In a motorised tilt stage, a worm drives a toothed sector under the table. The base holds one end of the worm shaft; this part holds the other. Heights are from the stage's underside, widths from its centreline.

- Base end face: M2 threads at ±10 mm, 4.5 mm up; two 2.5 mm dowels at ±5 mm, 2.6 mm up, standing 4 mm proud.
- Flanged ball bearing, 9 mm outside, 10.3 mm flange, centred 11 mm up. It enters from outside, 3 mm deep. Worm thrust, up to 47 N, presses its flange towards the base.
- The mesh binds if the shaft rises by 0.08 mm.
- As a last stop, a lug on the table strikes the inner face with up to 47 N, 8 to 13 mm to one side and from 15.5 mm up.
- The table passes 21 mm up.
- 30 needed yearly, indoor use.

Shaft height is what matters here, so the dowels locate the plate and the screws only clamp it. The dowel holes are reamed to 2.52 mm, and the M2 holes are 2.4 mm with room to spare. I mill the plate from 6061, with the 8.99 mm bearing seat reamed in the same set-up as the dowel holes.

It is 4 mm thick, which takes the bearing's 3 mm and the full length of the dowels. A height of 17 mm gives the lug 1.5 mm to strike and stays 4 mm under the table; it leaves 1.5 mm of metal over the bearing. The 27 mm width just covers the lug.

Worm thrust pushes the plate onto the base, so only the stop loads the screws. At worst, 47 N at the top edge gives 47 × 17/4.5 = 178 N, nearly all on the M2 screw beside the lug, about 86 MPa. Small countersinks at the back clear the dowels' roots.

The model, in build123d:

```python
"""Yaw end plate."""

import math
from collections import namedtuple
from types import SimpleNamespace as Sizes
from build123d import *

CLEARANCE = {2: 2.4, 2.5: 2.9, 3: 3.4, 4: 4.5, 5: 5.5, 6: 6.6}
DOWEL = Sizes(press=0.02, slip=0.02, spare=0.8)  # ISO 2338: tight in one piece, a slip fit in the other
SMALL_BEARING = Sizes(bore=4, d=9, seat=8.99, wide=4, ring=5.6, flange=10.3, rim=1)  # F684ZZ, seat N7
MOTOR_28 = Sizes(side=28, long=34, corner=1, waist=2.5, caps=(7, 8), holes=23, bolt=2.5, bolt_long=35, grip=3.6, pilot=22, shaft=5, out=8.5, rotor=15, knob=12, outlet=3)  # NEMA 11
MOTOR_42 = Sizes(side=42, long=50, corner=2, waist=2, caps=(8, 8), holes=31, bolt=3, bolt_long=50, grip=4.5, pilot=22, shaft=5, out=8.5, rotor=25, knob=12, outlet=0)  # NEMA 17
ROLLER_RAIL = Sizes(long=60, wide=5.5, high=6, gap=0.5, roller=1.4, holes=(-22.5, 22.5), y=15.75, seat=2, shoulder=2.5, preload_gap=0.2)  # crossed-roller guide, size 2
WORM = Sizes(long=10, shank=5, room=0.4, tail=3)
ARC = Sizes(split=9, gap=0.3, top=4, floor=2, roller=4.3, rail=5, bay=8, wall=5, wall_over=5.7, end=4, boss_z=16.5, boss=6, board_z=6.6,
            rail_thread=4.5, mount_thread=5, pin=2.5)
YAW = Sizes(side=60, axis=11, pivot=143, foot=0, swing=5, module=0.9, teeth=282, lead_angle=5.82, neck=14, sector=14, rail_y=19.25, rail_long=54, face=52, motor=MOTOR_28,
            mount=(39, 20), bolt=3, bolt_long=12, table=(44, 18), ridge=(-30, 27), preload=32, preload_z=14.5, end_wide=27, end_screws=20, end_pins=(10, 2.6), knob=True)
PITCH_STAGE = Sizes(side=50, axis=6, pivot=102, foot=7, swing=8, module=0.7, teeth=263, lead_angle=5.77, neck=12, sector=17, rail_y=12.25, rail_long=34, face=57, motor=MOTOR_42,
                    mount=(22, 43), bolt=2.5, bolt_long=10, table=(42, 42), ridge=(-25, 20), preload=18, preload_z=12.5, end_wide=50, end_screws=18, end_pins=(43, 7.5), knob=False)
for g in (YAW, PITCH_STAGE):
    g.floor, g.ceiling, g.high = g.axis - ARC.floor, g.axis + 10, g.axis + 10 + ARC.top
    g.lead = math.pi * g.module / math.cos(math.radians(g.lead_angle))
    g.pitch_r = g.lead * g.teeth / math.tau
    g.worm_d = 2 * (g.pivot - g.axis - g.pitch_r)
    g.trough = round(g.worm_d / 2 + g.module + WORM.room, 1)
    g.roller_r = g.pivot - g.floor - ARC.roller
    g.rail_screws = (g.foot - g.rail_long / 2 + 5, g.foot + g.rail_long / 2 - 5)
    g.far = -g.side / 2 - ARC.end
    g.shoulder, g.skirt = (g.rail_y + side * (ROLLER_RAIL.gap / 2 + ARC.rail) for side in (-1, 1))
    g.cheek = g.skirt + 0.5
YAW.stop = Sizes(way=-1, angle=6.1, long=4, y=(8, 13), bottom=13)
PITCH_STAGE.stop = Sizes(way=1, angle=9, long=10, y=(4.5, 6.5), bottom=7.5)
FUNNEL = 60  # full angle of a funnel-shaped hole, in degrees; this plate has none
UP, DOWN, RIGHT, LEFT, BACK, FRONT = (Vector(v) for v in ((0, 0, 1), (0, 0, -1), (1, 0, 0), (-1, 0, 0), (0, 1, 0), (0, -1, 0)))
CUT = Mode.SUBTRACT
STANDING = (Align.CENTER, Align.CENTER, Align.MIN)
Bore = namedtuple("Bore", "kind at way d depth through pitch")
BORES = []  # every hole that has been drawn, for the drilling programs


def span(width, middle=0):
    return middle - width / 2, middle + width / 2


def facing(at, way):
    return Plane(Vector(at), z_dir=way).location


def block(x, y, z, mode=Mode.ADD):
    with Locations((sum(x) / 2, sum(y) / 2, sum(z) / 2)):
        Box(abs(x[1] - x[0]), abs(y[1] - y[0]), abs(z[1] - z[0]), mode=mode)


def take_out(bores):
    """Cuts a pattern of like holes. A blind thread is drilled 1.6 pitches deeper than it is tapped."""
    kind, _, way, d, depth, through, pitch = bores[0]
    with Locations(*[facing(bore.at, way) for bore in bores]):
        if kind in ("sink", "funnel"):
            Cone(d / 2, d / 2 - depth * (tan(FUNNEL / 2) if kind == "funnel" else 1), depth, align=STANDING, mode=CUT)
        else:
            Cylinder(d / 2, depth, align=STANDING, mode=CUT)
        if kind == "tap" and not through:
            Cylinder((d - pitch) / 2, depth + 1.6 * pitch, align=STANDING, mode=CUT)


def hole(kind, points, way, d, depth, through=False, pitch=0):
    bores = [Bore(kind, Vector(p), way, d, depth, through, pitch) for p in points]
    BORES.extend(bores)
    take_out(bores)


def drill(points, way, d, depth, through=True):
    hole("drill", points, way, d, depth, through)


def countersink(points, way, d, mouth):
    hole("sink", points, way, mouth, (mouth - d) / 2)


def ream(points, way, d, depth, through=True, lead_in=0.3):
    hole("ream", points, way, d, depth, through)
    if lead_in:
        countersink(points, way, d, d + 2 * lead_in)


def tan(angle):
    return math.tan(math.radians(angle))


def end_pins(g):
    return [(-g.side / 2, y, g.end_pins[1]) for y in span(g.end_pins[0])]


g = YAW

with BuildPart() as plate:
    block((g.far, -g.side / 2), span(g.end_wide), (0, g.axis + 6))
    ream([(g.far, 0, g.axis)], RIGHT, SMALL_BEARING.seat, ARC.end)
    drill([(g.far, y, g.floor / 2) for y in span(g.end_screws)], RIGHT, CLEARANCE[2], ARC.end)
    ream([(g.far, y, z) for _, y, z in end_pins(g)], RIGHT, ARC.pin + DOWEL.slip, ARC.end, lead_in=0)
    countersink(end_pins(g), LEFT, ARC.pin, ARC.pin + 0.6)

result = plate.part
```
